Design a small retainer that keeps a nut captive in a cooler's base plate.

The nut's shank is 6 mm in diameter, with a groove 5.1 mm in diameter and 1 mm wide near its foot; the foot is chamfered down to 5.2 mm. The retainer is pushed on from below, in a recess at least 9.4 mm wide. When the nut is loose and rises, the retainer enters an 8 mm bore and must stop against a ledge with a 6.4 mm hole. It must not come off there, even if someone pulls on the nut. It carries no clamp load and turns with the nut.

Allow for 120,000 a year, fitted by hand or with a simple tool, in air up to about 80 °C.

A split ring in nylon snaps on without a tool of its own and costs next to nothing to mould. The gate sits opposite the slit, so no weld line forms where the ring bends most.

The ring is 7.4 mm outside, 5.2 mm inside and 0.8 mm thick, so it sits loosely in the groove. It overlaps the shank by 0.4 mm and the ledge by 0.5 mm on each side. A 1.2 mm slit lets it open.

To pass the 6 mm shank it must grow by 0.8 mm, to 8.2 mm outside. The recess has room for that; the 8 mm bore has not, so a ring pulled up against the ledge cannot spread off. Opening it strains the nylon by about 0.55 x (1/3.15 - 1/3.55) = 2%, which it takes once without damage.

The part in CadQuery (millimetres):

```python
"""Collar."""

import cadquery as cq

COLLAR_D, COLLAR_HOLE, COLLAR_T, COLLAR_SLIT = 7.4, 5.2, 0.8, 1.2

d = COLLAR_D
hole = COLLAR_HOLE
thickness = COLLAR_T
slit = COLLAR_SLIT

ring = cq.Workplane("XY").circle(d / 2).circle(hole / 2).extrude(thickness)
slot = cq.Workplane("XY").box(d, slit, thickness, centered=(False, True, False))

result = ring.cut(slot)
```
